This is the hardest-worked compound gear in our helicopter servo: it drives the output wheel. It turns on a fixed 1.2 m6 dowel of 60 HRC, on a nylon washer 2.5 mm across whose top is our zero. The ceiling is at 4.25; leave 0.2 of float.

On one side, at 5.6 mm, an 11-tooth pinion drives it: module 0.2, 20°, shifted out 0.4 module, with teeth from -0.3 to 1.55. Opposite, at 6.0 mm, is the output wheel: 30 teeth, module 0.3, shifted in 0.4 module, from 1.65 to 3.95. The reductions are 4:1 and 3:1. The output's 2.5 mm shaft runs down past this gear, and fixed lugs stand 4.8 mm from the dowel's axis. Above 1.7 the room is only 2.4 mm in radius.

Rated stall means 32 N in and 87 N out, both pushing the gear the same way. It's greased. The shop can't grind so small a bore.

Start with the bore: 32 + 87 = 119 N presses on the dowel. The gear is 4.05 mm tall and its bore runs right through, so the mean pressure is 119 / (1.23 x 3.85) = 25 MPa. That wants hardened steel on the hardened dowel: 16MnCr5, with the bore reamed to 1.23 before case-hardening.

The wheel has 44 teeth of module 0.2 and the pinion 10 of module 0.3. The pinion stands straight on the wheel, where no hob could run out, so both are metal injection moulded as one.

The wheel is 1.3 thick, which leaves 0.35 under the output wheel. Its tips run at 4.61 mm, clearing the lugs by 0.19 and the output shaft by 0.14.

The pinion covers the output wheel's whole face. Shifted out by 0.4 module, it measures 3.8 over the tips and keeps 0.63 mm of steel between root and bore.

CAD program (CadQuery, mm):

```python
"""Third gear."""

import math
import cadquery as cq

LEAD_IN = 0.2
END_CENTRES, MOULDED_BACKLASH = 5.6, 0.03
# module, pinion, wheel, centres, backlash
MESH_3 = (0.2, 11, 44, END_CENTRES, MOULDED_BACKLASH)
MESH_4 = (0.3, 10, 30, 6, 0.02)  # its wheel is hobbed
PRESSURE_ANGLE = 20
PINION_SHIFT, ADDENDUM, DEDENDUM, ROOT_ROUND = 0.4, 0.9, 1.25, 0.3  # in modules
THIRD_WHEEL_FACE, THIRD_GEAR_HEIGHT = 1.3, 4.05
PIN_PRESS = 0.01
RUNNING_PLAY = 0.02
MIDDLE_PIN_D = 1.2 + PIN_PRESS


def polar(radius, angle):
    return radius * math.cos(angle), radius * math.sin(angle)


def involute(angle):
    return math.tan(angle) - angle


def tip_radius(module, teeth, shift):
    return module * (teeth / 2 + ADDENDUM + shift)


def involute_teeth(module, teeth, shift, backlash, phase, z=0):
    """A spur gear's outline: involute flanks, radial under the base circle, and fully rounded roots."""
    pressure = math.radians(PRESSURE_ANGLE)
    base = module * teeth / 2 * math.cos(pressure)
    root, tip = module * (teeth / 2 - DEDENDUM + shift), tip_radius(module, teeth, shift)
    foot = root + ROOT_ROUND * module
    at_base = (math.pi / 2 + 2 * shift * math.tan(pressure) - backlash / module) / teeth + involute(pressure)
    flank = [(r, at_base - involute(math.acos(min(base / r, 1)))) for r in (foot + (tip - foot) * k / 5 for k in range(6))]
    pitch = 2 * math.pi / teeth
    outline = cq.Workplane("XY", origin=(0, 0, z)).moveTo(*polar(foot, pitch * phase - flank[0][1]))
    for middle in (pitch * (k + phase) for k in range(teeth)):
        rising = [polar(r, middle - half) for r, half in flank]
        falling = [polar(r, middle + half) for r, half in reversed(flank)]
        outline = (
            outline.spline(rising[1:], includeCurrent=True)
            .threePointArc(polar(tip, middle), falling[0])
            .spline(falling[1:], includeCurrent=True)
            .threePointArc(polar(root, middle + pitch / 2), polar(foot, middle + pitch - flank[0][1]))
        )
    return outline.close()


def wheel_shift(mesh):
    """The shift at which the wheel meets its pinion at the mesh's centres."""
    module, pinion, wheel, centres, _ = mesh
    pressure, teeth = math.radians(PRESSURE_ANGLE), pinion + wheel
    working = math.acos(module * teeth / 2 * math.cos(pressure) / centres)
    return (involute(working) - involute(pressure)) * teeth / (2 * math.tan(pressure)) - PINION_SHIFT


def pinion_teeth(mesh, z):
    module, pinion, *_ = mesh
    return involute_teeth(module, pinion, PINION_SHIFT, 0, 0.5, z)


def wheel_teeth(mesh):
    module, _, wheel, _, backlash = mesh
    return involute_teeth(module, wheel, wheel_shift(mesh), backlash, 0)


def running_bore(pin_d, length):
    """The bore by which a gear runs on its pin, with a lead-in at z = 0."""
    radius = (pin_d + RUNNING_PLAY) / 2
    return (
        cq.Workplane("XZ")
        .polyline([(0, 0), (radius + LEAD_IN, 0), (radius, LEAD_IN), (radius, length), (0, length)])
        .close()
        .revolve(360, (0, 0), (0, 1))
    )


wheel = wheel_teeth(MESH_3).extrude(THIRD_WHEEL_FACE)
pinion = pinion_teeth(MESH_4, THIRD_WHEEL_FACE).extrude(THIRD_GEAR_HEIGHT - THIRD_WHEEL_FACE)

result = wheel.union(pinion).cut(running_bore(MIDDLE_PIN_D, THIRD_GEAR_HEIGHT))
```
